A 96 kg drone stands on two side frames, each with two legs and two feet. Coordinates lie in the frame's plane, which leans inward by 10°: s fore and aft from the middle, h upward from a line 19 mm above the ground.

- The leg axes start at s ±406, h 0 and lean 19° from the h direction toward the middle. Distances along a leg count from there.
- An M5 cross bolt, which lies in the frame's plane, holds each leg at 570. The square-cut end must stop before 598, where its edge would meet the rail above.
- Crossbar tees are screwed on at 208 and 396 with 3.5 mm tapping screws, square to leg and crossbar, all from the left as seen from outside the drone. A clamp ring 28 mm long sits at 155.
- All fittings suit 22 mm round legs and slide on from the top.
- Foot sleeves 48 mm long sit at s ±264.
- The ground may rise 90 mm between the feet.
- The craft is set down at 0.5 m/s.
- Water that enters the legs must not stay in them.
- 600 a year.

One continuous tube can be legs, feet and the link between them, with no welds to crack on landing. I use 22 × 2 mm 6061, bent in the softer T4 temper, then aged to T6, drilled and powder coated.

All six bends have a 55 mm radius, so one bending tool makes them. The toes turn 109°. Between the feet the tube rises in a loop 118 mm high, clear of the ground. Each foot keeps about 135 mm of straight tube for its sleeve.

Standing, a foot carries 235 N at 142 mm from the toe. If the loop took no share, that would be 33 N m, or 58 MPa. Touchdown multiplies this. I expect first yield near 0.8 m/s, to be confirmed by a drop test.

The legs are open at the top, so a 4 mm drain sits under each foot at s ±304, clear of the sleeve. The screws for the tees get 2.8 mm pilot holes in one wall only.

CAD program (build123d, mm):

```python
"""Gear frame. Two legs and two looped feet, bent from one tube. It lies flat: x is s, y is h, and z points out from the drone."""

import math
from build123d import *

Y = Vector(0, 1, 0)
Z = Vector(0, 0, 1)
SIDES = (1, -1)
CUT = Mode.SUBTRACT
CLEAR = {3: 3.4, 4: 4.5, 5: 5.5, 6: 6.6}
GEAR_LEAN = 10
LEG_RAKE = 19
GEAR_D, GEAR_WALL, GEAR_BEND = 22, 2, 55
GEAR_TOE, GEAR_HEEL, GEAR_HUMP = 406, 162, (94, 118)
LEG_L = 595
LEG_BOLT = 570
TEE_AT = (208, 396)
GEAR_DRAIN_Y, GEAR_DRAIN_D = 304, 4  # under each foot: it lets out the water that runs down inside the leg


def outline(points, grow=0.0):
    """A face through (u, v) or (u, v, corner radius), with all its sides moved out by grow."""
    spots = [Vector(p[0], p[1]) for p in points]
    hand = math.copysign(1, sum(a.cross(b).Z for a, b in zip(spots, spots[1:] + spots[:1])))
    bends = []
    for k, spot in enumerate(spots):
        a, b = (spot - spots[k - 1]).normalized(), (spots[(k + 1) % len(spots)] - spot).normalized()
        turn = math.atan2(a.cross(b).Z, a.dot(b))
        spot = spot + (a + b).cross(Z) * (hand * grow / (1 + a.dot(b)))
        if len(points[k]) < 3:
            bends.append((spot, None, spot))
            continue
        radius = max(points[k][2] + grow * hand * math.copysign(1, turn), 0.2)
        run = radius * math.tan(abs(turn) / 2)
        bends.append((spot - a * run, spot + (b - a).normalized() * (radius / math.cos(turn / 2) - radius), spot + b * run))
    edges = []
    for (start, middle, end), after in zip(bends, bends[1:] + bends[:1]):
        if middle is not None:
            edges.append(Edge.make_three_point_arc(start, middle, end))
        if (after[0] - end).length > 1e-6:
            edges.append(Edge.make_line(end, after[0]))
    return Face(Wire(edges))


def polar(radius, degrees):
    return radius * math.cos(math.radians(degrees)), radius * math.sin(math.radians(degrees))


def tan(degrees):
    return math.tan(math.radians(degrees))


def hole(at, along, d, depth, **more):
    """A drilled hole; depth is that of its full diameter."""
    return dict(at=tuple(at), along=tuple(along), d=d, depth=depth, **more)


def drill(holes):
    """Cuts holes with the drill's point; threads are plain, at the major diameter."""
    for h in holes:
        r, deep = h["d"] / 2, h["depth"]
        wide, long = h.get("tap") or h.get("ream"), h.get("tap_depth", deep - 0.5)
        mouth = [(wide / 2, 0), (wide / 2, long), (r, long)] if wide else [(r, 0)]
        if "countersink" in h:
            mouth[:1] = [(h["countersink"] / 2, 0), (mouth[0][0], h["countersink"] / 2 - mouth[0][0])]
        plane = Plane(h["at"], z_dir=h["along"])
        profile = outline([(0, 0), *mouth, (r, deep), (0, deep + (0 if h.get("flat") else r / tan(59)))])
        revolve(Plane(plane.origin, x_dir=plane.x_dir, z_dir=-plane.y_dir) * profile, Axis(plane.origin, plane.z_dir), mode=CUT)


def spot(place, *at):
    return (place * Pos(*at)).position


def way(place, along):
    return spot(place, *along) - place.position


def leg(end, along):
    """In the side frame's own coordinates: z up the leg, x out of the frame's plane."""
    up = Vector(*polar(1, 90 + end * LEG_RAKE))
    return Plane(Vector(end * GEAR_TOE, 0) + up * along, x_dir=Z, z_dir=up).location


GEAR_PATH = [leg(-1, LEG_L).position, Vector(-GEAR_TOE, 0), Vector(-GEAR_HEEL, 0), Vector(-GEAR_HUMP[0], GEAR_HUMP[1]), Vector(*GEAR_HUMP), Vector(GEAR_HEEL, 0), Vector(GEAR_TOE, 0), leg(1, LEG_L).position]


def tee_place(end, along):
    """In the side frame's coordinates: the tee's stub (x) points across the drone, its screws along y."""
    across = Vector(0, math.sin(math.radians(GEAR_LEAN)), -math.cos(math.radians(GEAR_LEAN)))
    up = way(leg(end, along), Z)
    return Plane(leg(end, along).position, x_dir=(across - up * across.dot(up)).normalized(), z_dir=up).location


GEAR_HOLES = ([hole(spot(leg(end, LEG_BOLT), 0, GEAR_D / 2, 0), way(leg(end, 0), -Y), CLEAR[5], GEAR_D + 1) for end in SIDES]
              + [hole(spot(tee_place(end, s), 0, GEAR_D / 2, 0), way(tee_place(end, s), -Y), 2.8, GEAR_WALL + 1) for end in SIDES for s in TEE_AT]
              + [hole((end * GEAR_DRAIN_Y, -GEAR_D / 2, 0), Y, GEAR_DRAIN_D, GEAR_WALL + 1) for end in SIDES])

with BuildPart() as frame:
    with BuildLine() as path:
        FilletPolyline(*GEAR_PATH, radius=GEAR_BEND)
    with BuildSketch(Plane(GEAR_PATH[0], z_dir=GEAR_PATH[1] - GEAR_PATH[0])):
        Circle(GEAR_D / 2)
        Circle(GEAR_D / 2 - GEAR_WALL, mode=CUT)
    sweep(path=path.wire())
    drill(GEAR_HOLES)

result = frame.part
```
